A cleaning robot's modules are joined by steering rods, and this fitting connects a rod to its upright steering shaft. Take the shaft's axis as zero.

- The shaft is 24.99 mm in diameter, to slide, with an 8 mm cross hole for a spring pin 45 mm long, square to the rod. Spacers of 30 mm diameter sit above and below, 40 mm apart.
- The rod is a square steel tube, 40 mm outside and 36 mm inside. Its end lies 40 mm from the axis. It has two clearance holes for M6 screws in its upper wall, 15 and 45 mm from that end.

The rod may carry 600 N, upright, at its far pivot 580 mm away. Steering torque peaks at 120 N m. The joint to the tube must never work loose. Weight counts. Eight a year.

The load bends the fitting hardest where it enters the tube: 600 N × 0.54 m = 324 N m. A solid block would carry that easily, so I bore the spigot out to 25 mm, 70 mm deep. About 50 MPa remains, which 6061-T6 bears with ease.

The spigot is 60 mm long and 35.8 mm square, leaving 0.1 mm a side for adhesive. Two M6 threads in its 5.4 mm wall back up the bond.

The head is 50 mm across and 40 mm high, to fill the space between the spacers. It blends into a neck as wide as the tube. At 120 N m the pin presses on each side with 4.8 kN over 8 × 10 mm, 60 MPa. Its hole is only drilled, since a spring pin takes up small differences between the two holes.

Eight a year suit milling from a block in three set-ups.

The part in CadQuery (millimetres):

```python
"""Rod end."""

import math
import cadquery as cq

BEARING = {6000: (10, 26, 8), 6902: (15, 28, 7), 6805: (25, 37, 7), 6005: (25, 47, 12)}  # bore, outside, width
LEAD = 0.5  # lead-in chamfer
FIT = 0.01  # the bore is reamed so much over 25 mm, and slides over a shaft that is as much under
BOND = 0.2  # taken off a spigot that is bonded into a tube
ROD, ROD_WALL, ROD_END_R, ROD_NECK, ROD_SPIGOT, ROD_SCREWS, ROD_HOLLOW, ROD_PIN = 40, 2, 25, 40, 60, (15, 45), (25, 70), 8


def spigot(size, start, length):
    """A square spigot along +X, with a lead-in, for a tube with that bore."""
    return (
        cq.Workplane("YZ", origin=(start, 0, 0))
        .rect(size - BOND, size - BOND)
        .extrude(length)
        .edges("|X")
        .fillet(2)
        .faces(">X")
        .edges()
        .chamfer(1)
    )


def tube_head(radius, neck, size):
    """A round head with a neck as wide as its tube."""
    root = math.sqrt(radius**2 - size**2 / 4)
    return (
        cq.Workplane("XY")
        .moveTo(root, -size / 2)
        .lineTo(neck, -size / 2)
        .lineTo(neck, size / 2)
        .lineTo(root, size / 2)
        .threePointArc((-radius, 0), (root, -size / 2))
        .close()
        .extrude(size / 2, both=True)
        .edges("|Z")
        .edges("<X")
        .fillet(12)
    )


end = (
    tube_head(ROD_END_R, ROD_NECK, ROD)
    .union(spigot(ROD - 2 * ROD_WALL, ROD_NECK, ROD_SPIGOT))
    .faces(">Z")
    .workplane(origin=(0, 0, 0))
    .hole(BEARING[6005][0] + FIT)
    .faces(">Z")
    .edges(cq.selectors.NearestToPointSelector((0, 0, ROD / 2)))
    .chamfer(LEAD)
)

# drilled: a spring pin takes up what the two holes differ
end = end.cut(cq.Workplane("XZ").circle(ROD_PIN / 2).extrude(ROD, both=True))

end = (
    end.faces(">X")
    .workplane(origin=(0, 0, 0))
    .hole(*ROD_HOLLOW)
    .faces(">Z")
    .workplane(origin=(0, 0, 0))
    .pushPoints([(ROD_NECK + x, 0) for x in ROD_SCREWS])
    .hole(6, ROD / 2)  # tapped M6
)

result = end
```
